- Holds the tops of two parallel levers at a fixed distance, so that they move as one frame.
- The levers are round steel tubes, 54 mm outside and 48 mm inside, with their axes 148 mm apart.
- On one line, each tube has a 10.5 mm hole in its inner wall and a 6.6 mm hole in its outer wall.
- Load: when the handles are swung out, each lever is pulled outward with up to about 220 N.
- It must go in after the first lever is fitted and before the second, and come out for service.
- In sight, in a gym. 1,000 a year.

The rod passes through the inner walls and butts against the inside of the outer ones, so its length sets the levers' spacing. A 10 mm rod touches the curved bore 23.5 mm beyond the tube's axis. That makes it 148 + 2 x 23.5 = 195 mm long.

Each end is tapped M6, 18 mm deep, for a screw through the outer hole. The screw clamps the wall against the rod's end, so the joint holds against both push and pull. Around the thread 50 mm² of steel remains, and 220 N is only about 4 MPa there.

It is plain S235 round bar, sawn, drilled and tapped, with black powder coat. The 0.5 mm of room in the inner holes takes the paint.

CAD program (FreeCAD, mm):

```python
"""Tie rod."""

import FreeCAD as App
import Part
from FreeCAD import Vector
from math import sqrt

WALL = 3
LEVER = (54,)
LEVER_X = 74
TIE_D = 10
TIE_HALF = LEVER_X + sqrt((LEVER[0] / 2 - WALL) ** 2 - (TIE_D / 2) ** 2)

TIE_TAP = 18

rod = Part.makeCylinder(TIE_D / 2, 2 * TIE_HALF, Vector(0, 0, -TIE_HALF))
top_tap = Part.makeCylinder(3, TIE_TAP, Vector(0, 0, TIE_HALF - TIE_TAP))  # M6
bottom_tap = Part.makeCylinder(3, TIE_TAP, Vector(0, 0, -TIE_HALF))  # M6

result = rod.cut(top_tap).cut(bottom_tap)
Part.show(result)
```
